This part closes the top of a pump and wiring housing on a moving head. Datum: the head's base; x rearward, y to the far side, z up.

- It lies at z 69 on a bulkhead (x 64-76), a rear wall (x 271-279) and a near flange. M3 screws: (72, ±45), (275, -60), (93, -119) and (246, -119).
- The housing's outer faces are at y -128, y 84 and x 279.
- A pump plate and belt cover stand up through it, from x 248 rearward, y -24 to 84. The plate (x 248-259) runs on under the lid to y -75, with its top at z 69.
- The far wall (y 82.5-84, x 64-259) ends at z 68.7.
- A motor hangs above, from z 80, at x 172-248. It stays in place when the housing is opened.
- The motor's 4 mm lead comes up at (265, -30), in a rubber grommet that sits in an 8 mm hole of the lid, and stays connected.
- Another motor stands forward of x 67.7.
- Inside, moving parts reach z 67; fixed bars at y ±68 reach z 67.8.
- Hands press on it with 50 N. 200 a year.

The motor overhead leaves only 11 mm above the housing walls, so the lid can't be lifted away. It has to slide out toward the near side, which means a flat sheet with no downturned edges.

A corner cut-out, open to the far side, lets it slide past the pump plate and belt cover. The lead's 8 mm hole breaks into that cut-out with a 6 mm gap, so once its grommet is pulled up out of the hole, the lead slips out and stays behind.

Without flanges, thickness must give the stiffness. I take 3 mm of 5052-H32, laser cut, tumbled and anodised. Beside the cut-out its rear edge is free, so a hand can press it 0.3 mm down onto the far wall. Over the 110 mm from there to the pump plate's low part, a strip 100 mm wide bends about 0.1 mm more under 50 N. The bars are 1.2 mm below, and the moving parts 2 mm.

The front edge is at x 68, just behind the second motor. Five 3.4 mm holes take the screws.

The model, in CadQuery:

```python
"""Housing lid. Slides off toward the near side, under the pump motor."""

import cadquery as cq

HEAVY_SHEET = 3.04
CLEAR = {3: 3.4, 4: 4.5, 5: 5.5, 6: 6.6, 8: 9.0}  # ISO 273, medium


def grid(us, vs):
    return [(u, v) for u in us for v in vs]


def both(half, middle=0):
    return (middle - half, middle + half)


HEAD_Y = 84
PLATE_X = (60, 279)
HOUSING_Y = -128
HOUSING_TOP = 72
PUMP_PLATE_X = (248, 259)
BELT_COVER_Y = (-24, 43)
HOUSING_TOP_SCREWS = [*grid((72,), both(45)), (275, -60)]
FRONT_X = (68, 76)
FLANGE_SCREWS = grid((93, 246), (HOUSING_Y + 9,))
PUMP_LEAD_WAY = (265, -30)
LEAD_HOLE = 8

notch_x = PUMP_PLATE_X[0] - 0.5
notch_y = BELT_COVER_Y[0] - 3.5
outline = [
    (FRONT_X[0], HOUSING_Y),
    (PLATE_X[1], HOUSING_Y),
    (PLATE_X[1], notch_y),
    (notch_x, notch_y),
    (notch_x, HEAD_Y),
    (FRONT_X[0], HEAD_Y),
]

lid = (
    cq.Workplane("XY", origin=(0, 0, HOUSING_TOP))
    .polyline(outline)
    .close()
    .extrude(-HEAVY_SHEET)
    .pushPoints(HOUSING_TOP_SCREWS + FLANGE_SCREWS)
    .hole(CLEAR[3])
    .pushPoints([PUMP_LEAD_WAY])
    .hole(LEAD_HOLE)  # open to the edge, so that the lead stays behind
)

result = lid
```
